- A target for inductive switches that end a lift's stroke. It rides on the axle of a track roller inside a channel.
- Datum: outer face of the circlip that holds the roller; z points to the channel's web.
- Axle: 19.98 mm, does not rotate, ends at z = 4.9. An 18 mm pad stands on its end, up to z = 6.4.
- Switch faces: z = 6.9; web: z = 6.6. The switches are sure of 1.6 mm on steel, and the axle has 0.2 mm of end play.
- At both ends of the stroke a switch stands at axle height, 19 mm from the axle when the lift meets its stop. It must trip 2 to 5 mm earlier.
- On the other side one stands 11.4 mm beyond the axle and 12 below; it must trip 5 to 8 mm early.
- Bends in the channel limit the diameter to 48 mm.
- 200 a year.

The switches stand before, beyond and below the axle. A round disc serves them all and needs no orientation, so it is a turned ring in free-cutting steel, the metal for which the sensing distance holds.

The 44 mm diameter gives the timing. Its rim reaches an end switch's axis 22 − 19 = 3 mm before the stop. At 12 mm below the axle the rim is 18.4 mm out, so the third switch trips 7 mm early.

At 6 mm thick it passes 0.9 mm from the switch faces, or 1.1 with the play, within the sure 1.6. It also runs 0.6 mm off the web, or 0.4 when the play goes that way.

The bore is 20 mm, a close fit for retaining compound, and leaves 1 mm round the pad. The circlip sets the depth. Chamfers are only on that side. The face toward the switches is turned last and keeps a sharp rim.

CAD program (build123d, mm):

```python
"""Switch flag."""

from build123d import *

PIN_D = 20
FLAG_D, FLAG_T = 44, 6  # a steel disc on each stub axle passes 0.9 before the switches, 1.1 with its play; they are sure of 1.6


def outline(points):
    with BuildSketch() as shape:
        with BuildLine():
            Polyline(*points, close=True)
        make_face()
    return shape.sketch if shape.face().normal_at().Z > 0 else Sketch([-shape.face()])


SWITCH_FLAG = [(PIN_D + 1, 0), (FLAG_D - 1, 0), (FLAG_D, 0.5), (FLAG_D, FLAG_T), (PIN_D, FLAG_T), (PIN_D, 0.5)]
profile = SWITCH_FLAG

with BuildPart() as part:
    with BuildSketch(Plane.XZ):
        add(outline([(d / 2, z) for d, z in profile]))
    revolve(axis=Axis.Z)

result = part.part
```
